At the end of its swing a robot's turret strikes a crushable block. The block lies loose between two steel plates in an open pocket on the base. Something must keep this pack from lifting out, and come off quickly when the block is renewed.

Sizes are taken from the turret's vertical axis and the pocket's middle plane:
- The pocket is 70.5 mm long across that plane, with its walls 179 and 239.5 mm from the axis.
- The turret's rim, 186 mm in radius, turns 6 mm above the pack.
- The pack reaches out to 239.25 mm. Its top lies 0.5 mm under the seat for this part.
- Two M4 threads in the seat, 239 mm out and 45 mm to each side.
- The turret's striking post sweeps past at the same height, out to a radius of 229 mm.
- The blow runs along the pocket and doesn't load this part; the pack weighs about 0.2 kg.
- Wet workshop air. 300 needed yearly.

Only the pack's weight and some rattling have to be held. The turret's rim already covers the pack's inner edge, so a plain strip across the pocket's outer edge is enough. A full lid would stand in the post's way.

The strip is 12 mm wide and centred on the threads, so its inner edge lies 233 mm from the axis. That covers 6 mm of the pack and leaves 4 mm to the passing post. Its length of 104 mm bridges the 70.5 mm pocket and reaches both threads, which stand 90 mm apart.

I laser-cut it from 3 mm S235 and paint it. Two 4.5 mm holes take the M4 screws, with 3.75 mm of steel left at each side. The corners are rounded to 3 mm. The strip comes off with two screws, but under the full round rim, as now drawn, the pack can't follow it: the turret's rim overlaps the pack by nearly 7 mm and leaves 6 mm to lift it, while the pocket's outer wall is 22.5 mm high. So I ask the turret's designer for a flat through the rim's full thickness, 178 mm from its axis and about 35 degrees round from the post, on the arm's side. It is turned over the pocket to renew the block. At that depth the flat is 108 mm long, and the 70 mm pack rises past it with 1 mm to spare. When the flat passes in work, the strip and the pocket's close walls still hold the pack.

CAD program (CadQuery, mm):

```python
"""Stop keeper, drawn about its own middle, which lies 239 mm from the turret's axis; its underside is z = 0."""

import cadquery as cq

KEEPER_SIZE, KEEPER_T = (12, 104), 3  # a strip over the pocket's outer edge
CORNER_R = 3
SCREW_CLEAR = 4.5  # ISO 273 hole, M4
SCREW_SPOTS = [(0, side * 45) for side in (1, -1)]

result = (
    cq.Workplane("XY")
    .box(*KEEPER_SIZE, KEEPER_T, centered=(True, True, False))
    .edges("|Z")
    .fillet(CORNER_R)
    .faces(">Z")
    .workplane(origin=(0, 0, KEEPER_T))
    .pushPoints(SCREW_SPOTS)
    .hole(SCREW_CLEAR)
)
```
